In a robot's forearm, three drives run one inside another. This pulley takes the middle drive from its belt to a tube.

Positions run forward from the rear face of the pulley's support bearing:

- Bearing 45 × 68 × 12 mm, from 0 to 12.
- HTD 8M belt, 20 mm wide, from 16.5 to 36.5. The motor's pulley has 22 teeth, and the ratio is 32:22. That pulley stops the belt from running off to the rear.
- The inner drive's coupling, 28 mm in diameter, turns inside this part as far as 66.5.
- The driven tube, 30 mm outside, starts at 72.5, with a 6 mm key from 75.5 to 91.5.
- The outer drive's pulley starts at 40.5. Its bore is 50 mm. At 97.5 a bearing of 30 × 42 mm begins.
- Peak torque 29 N m, reversing. The part runs dry.
- 400 a year.

The belt and the tube lie 36 mm apart, with another pulley over the gap. So this becomes a pulley with a long, thin hub, turned in one piece from 7075-T6. The 32 teeth are milled.

At the rear a 45 mm journal carries the bearing. The toothed rim is 22 mm wide and 80.1 mm across. It has a flange of 85 mm on its front side only, as the motor's pulley guards the other.

The hub is 44 mm outside and 34 mm inside. That leaves 3 mm round the coupling within and 3 mm to the outer pulley's bore. Near the front the bore closes to the tube's 30 mm, less 0.08 mm. The pulley goes on warm and grips the tube over 22 mm, with a broached keyway for the key. The last 2.5 mm are reduced to 35 mm, so they can meet only the inner ring of the bearing in front. A closed keyway would leave a skin of only 0.5 to 0.8 mm there, which breaks open at the front chamfer and can crack under the pull of the shrink fit. So the keyway is cut open to the outside through these 2.5 mm, 6 mm wide. They no longer count as grip; the 22 mm behind them are ample for 29 N m.

The model, in CadQuery:

```python
"""A5 pulley, for the middle drive. z runs forward from the rear face of the toothed rim, which lies at 15.5 in the brief's positions."""

import math
import cadquery as cq

LEAD = 0.8  # lead-in chamfer of seats, spigots and shaft ends
RING_FIT = 0.02  # the A5 pulley's bearing journal is this much over size
SHRUNK = 0.08


def polar(radius, angle):
    return radius * math.cos(math.radians(angle)), radius * math.sin(math.radians(angle))


KEY_WIDTH = 6
KEY_WAY = 1.7
HUB_BEARING = (45, 68, 12)
TEETH_WIDTH = 22
BELT_PITCH = 8
GROOVE_DEPTH, GROOVE_ROOT, GROOVE_FLANK, GROOVE_TIP = 3.6, 2.7, 9, 0.9  # for HTD 8M belts: depth, root radius, flank angle, tip radius


def pulley_rim(teeth):
    return round(teeth * BELT_PITCH / math.pi - 1.37, 2)  # HTD 8M


def pulley_grooves(teeth):
    """The points of each groove, from tip to tip: round roots, flared flanks and rounded tips, with a groove on +x."""
    rim, flank, half = pulley_rim(teeth) / 2, math.radians(GROOVE_FLANK), math.pi / teeth
    bottom = rim - GROOVE_DEPTH
    apex = bottom + GROOVE_ROOT - GROOVE_ROOT / math.sin(flank)
    length = (rim - apex * math.cos(half)) / math.cos(flank - half)  # of the flank, from the apex to the sharp tip
    reach = GROOVE_TIP / math.tan((math.pi / 2 + flank - half) / 2)

    def along(distance, offset=0):
        """A point on the upper flank, or beside it on the tooth's side."""
        return (
            apex + distance * math.cos(flank) - offset * math.sin(flank),
            distance * math.sin(flank) + offset * math.cos(flank),
        )

    root_end = along(GROOVE_ROOT / math.tan(flank))
    tip_start = along(length - reach)
    cx, cy = along(length - reach, GROOVE_TIP)
    dx, dy = polar(GROOVE_TIP, (GROOVE_FLANK - 90 + 180 / teeth) / 2)
    tip_middle = (cx + dx, cy + dy)
    tip_end = (cx + GROOVE_TIP * math.cos(half), cy + GROOVE_TIP * math.sin(half))

    upper = [root_end, tip_start, tip_middle, tip_end]
    groove = [(x, -y) for x, y in reversed(upper)] + [(bottom, 0)] + upper
    turns = [polar(1, 360 * k / teeth) for k in range(teeth)]
    return [[(u * c - v * s, u * s + v * c) for u, v in groove] for c, s in turns]


teeth = 32
start, end = -15.5, 81.5
rim = pulley_rim(teeth)
journal = (HUB_BEARING[0] + RING_FIT) / 2
blank = (rim + 0.4) / 2
flange = (round(rim) + 5) / 2
seat = (30 - SHRUNK) / 2
bore = 30

outside = [
    (journal - LEAD, start), (journal, start + LEAD), (journal, -3.5),
    (25.5 - LEAD, -3.5), (25.5, -3.5 + LEAD), (25.5, 0),
    (blank - LEAD, 0), (blank, LEAD), (blank, TEETH_WIDTH),
    (flange - LEAD, TEETH_WIDTH), (flange, TEETH_WIDTH + LEAD),
    (flange, TEETH_WIDTH + 2 - LEAD), (flange - LEAD, TEETH_WIDTH + 2),
    (22, TEETH_WIDTH + 2), (22, 79 - LEAD), (22 - LEAD, 79),
    (17.5, 79), (17.5, end - LEAD), (17.5 - LEAD, end),
]
inside = [
    (17 + LEAD, start), (17, start + LEAD), (17, 56),
    (seat + LEAD, 56), (seat, 56 + LEAD), (seat, end - LEAD), (seat + LEAD, end),
]
wheel = (
    cq.Workplane("XZ")
    .polyline([*outside, *reversed(inside)])
    .close()
    .revolve(360, (0, 0, 0), (0, 1, 0))
)

# the ring outside the toothed outline
grooves = pulley_grooves(teeth)
gaps = cq.Workplane("XY").circle(rim / 2 + 1).moveTo(*grooves[-1][-1])
for p in grooves:
    gaps = (
        gaps.lineTo(*p[0])
        .threePointArc(p[1], p[2])
        .lineTo(*p[3])
        .threePointArc(p[4], p[5])
        .lineTo(*p[6])
        .threePointArc(p[7], p[8])
    )
wheel = wheel.cut(gaps.close().extrude(TEETH_WIDTH))


def keyway(start, end, depth=KEY_WAY):
    return (
        cq.Workplane("XY", origin=(0, 0, start))
        .box(bore / 2 + depth, KEY_WIDTH, end - start, centered=(False, True, False))
    )


wheel = wheel.cut(keyway(start, end))
wheel = wheel.cut(keyway(79, end, depth=3))  # open to the outside through the reduced front end, where a thin skin would crack

result = wheel
```
